Under the hub plate of a small multicopter, one piece joins the front landing frame to the plate. The datum is where the frame's rear face meets the plate's underside, on the centre line, with x aft. The frame is a 2 mm panel with M3 screws 5.5 mm below the plate, at y = 0 and ±54 mm. Vertical M3 screws come through the plate at (9.5, ±30) and up into parts above it at (12.0, ±15.6). Plastic M3 screws with 5.6 mm heads rise from below, crossing the plate's underside at (9.3, ±48.9); they lean 6.5 degrees, upper end outward along 64 degrees from aft, and clamp with 100 N. The frame carries about 4.4 N at rest and far more on landing.

Two faces at right angles with screws in both call for an angle section. I saw it from 15 x 10 x 2 mm aluminium angle, 116 mm long, so it backs the panel over its whole row of screws and leaves 4 mm beyond the outer ones.

The 15 mm leg lies under the plate and reaches past the farthest screws, at 12 mm. The 10 mm leg stands behind the panel.

Screw holes are 3.4 mm. The plastic screws lean, so their heads would bear on one edge; each gets a 6.2 mm spot face square to its axis, 0.4 mm deep at the centre, which is just enough for a full seat at 6.5 degrees. Eight 5 mm holes in the upright leg take out weight between the panel's screws.

The model, in CadQuery:

```python
"""Front bracket."""

from math import cos, radians, sin
import cadquery as cq

FLIP = cq.Location((0, 0, 0), (0, 1, 0), 180)
PLATE_Z, PLATE_T, PLATE_CLEAR = 66, 1.6, 3.4
PLATE_TOP = PLATE_Z + PLATE_T
ARM_SLOPE = 6.5
ROOT_SCREW = 5
OUTER_SCREW = 40
TAIL_SCREW = 106
WEDGE_T = 1.4
ANCHOR_XS = (10, 34)  # steel screws up into the parts above the plate; only the first pair passes the bracket
SPOT_D, SPOT_DEPTH = 6.2, 0.4  # seats in the bracket, square to the leaning plastic screws


class Arm:
    def __init__(self, x, y, angle, length, screws):
        self.x = x
        self.y = y
        self.angle = angle
        self.length = length
        self.screws = screws  # steel at the root, the others nylon


MIDDLE = Arm(6, 13.5, 64, 143, (ROOT_SCREW, OUTER_SCREW))
LONG = Arm(16.5, 12.5, 18, 191, (ROOT_SCREW, OUTER_SCREW, TAIL_SCREW))
LEFT, RIGHT = -1, 1
SIDES = (LEFT, RIGHT)
STRUT_T, STRUT_X = 2, (12, 108)
BEAM_HOLES, BEAM_HOLE_D = (-44, -33, -22, -11, 11, 22, 33, 44), 5
BRACKET_L, BRACKET_W, BRACKET_H, BRACKET_T = 116, 15, 10, 2
STRUT_SCREW_YS, STRUT_SCREW_Z = (-54, 0, 54), 60.5
GEAR_SCREW_X, GEAR_SCREW_Y = 9.5, 30  # steel screws through the plate, from the bracket's heel
TIE_X = 121
TIE_Y = 4.6
TIE_HOLE = 3


def root_height(arm):
    """From the plate to the underside of an arm's root."""
    return WEDGE_T + arm.screws[-1] * sin(radians(ARM_SLOPE))


def wedge_place(arm, side):
    """On the plate, under an arm's root, x toward its tip."""
    return cq.Location((arm.x, side * arm.y, PLATE_TOP), (0, 0, 1), side * arm.angle)


def wedge_top(arm):
    return cq.Location((0, 0, root_height(arm)), (0, 1, 0), ARM_SLOPE)


def arm_place(arm, side):
    """The middle of the underside of an arm's root, x along the tube."""
    return wedge_place(arm, side) * wedge_top(arm)


def screw_place(arm, side, screw, z):
    """Where an arm screw's axis passes the height z."""
    under_arm = arm_place(arm, side) * cq.Location((screw, 0, 0))
    under_z = under_arm.toTuple()[0][2]
    return under_arm * cq.Location((0, 0, (z - under_z) / cos(radians(ARM_SLOPE))))


def spot_face(arm, side, screw):
    """The seat of a leaning screw's head in the bracket, z pointing down."""
    return screw_place(arm, side, screw, PLATE_Z - BRACKET_T + SPOT_DEPTH) * FLIP


def gear_screws(strut_x):
    return [(strut_x + STRUT_T + GEAR_SCREW_X, side * GEAR_SCREW_Y) for side in SIDES]


def anchor_screws(x):
    places = [wedge_place(LONG, side) * cq.Location((x, 0, 0)) for side in SIDES]
    return [place.toTuple()[0][:2] for place in places]


def tie_holes():
    return [(TIE_X, side * TIE_Y) for side in SIDES]


def seats(arm, screw, x):
    """The two spot faces for this screw of a pair of arms, in a piece whose origin lies at x under the plate."""
    return [cq.Location((-x, 0, -PLATE_Z)) * spot_face(arm, side, screw) for side in SIDES]


def bracket_holes(arm, strut_x):
    """(x, y, d) in the top leg, from its heel: the screws through the plate, and those up into the parts above it; the tie holes are for a rear bracket, not this one."""
    holes = [(*at, PLATE_CLEAR) for at in gear_screws(strut_x)]
    holes += [(*at, PLATE_CLEAR) for at in anchor_screws(ANCHOR_XS[0])] if arm is MIDDLE else [(*at, TIE_HOLE) for at in tie_holes()]
    return [(x - strut_x - STRUT_T, y, d) for x, y, d in holes]


def upright_holes():
    """(y, d) in a bracket's upright leg."""
    return [(y, PLATE_CLEAR) for y in STRUT_SCREW_YS] + [(y, BEAM_HOLE_D) for y in BEAM_HOLES]


arm = MIDDLE
strut_x = STRUT_X[0]

bracket = (
    cq.Workplane("XZ")
    .polyline([
        (0, 0),
        (BRACKET_W, 0),
        (BRACKET_W, -BRACKET_T),
        (BRACKET_T, -BRACKET_T),
        (BRACKET_T, -BRACKET_H),
        (0, -BRACKET_H),
    ])
    .close()
    .extrude(BRACKET_L / 2, both=True)
)

top = cq.Workplane("XY")
for x, y, d in bracket_holes(arm, strut_x):
    bracket = bracket.copyWorkplane(top).pushPoints([(x, y)]).hole(d)

upright = cq.Workplane("YZ", origin=(BRACKET_T, 0, STRUT_SCREW_Z - PLATE_Z))
for y, d in upright_holes():
    bracket = bracket.copyWorkplane(upright).pushPoints([(y, 0)]).hole(d)

for seat in seats(arm, arm.screws[-1], strut_x + STRUT_T):
    plane = cq.Plane(seat)
    bracket = bracket.cut(cq.Workplane(plane).circle(SPOT_D / 2).extrude(BRACKET_T))
    bracket = bracket.cut(cq.Workplane(plane).circle(PLATE_CLEAR / 2).extrude(-2 * BRACKET_T))

result = bracket
```
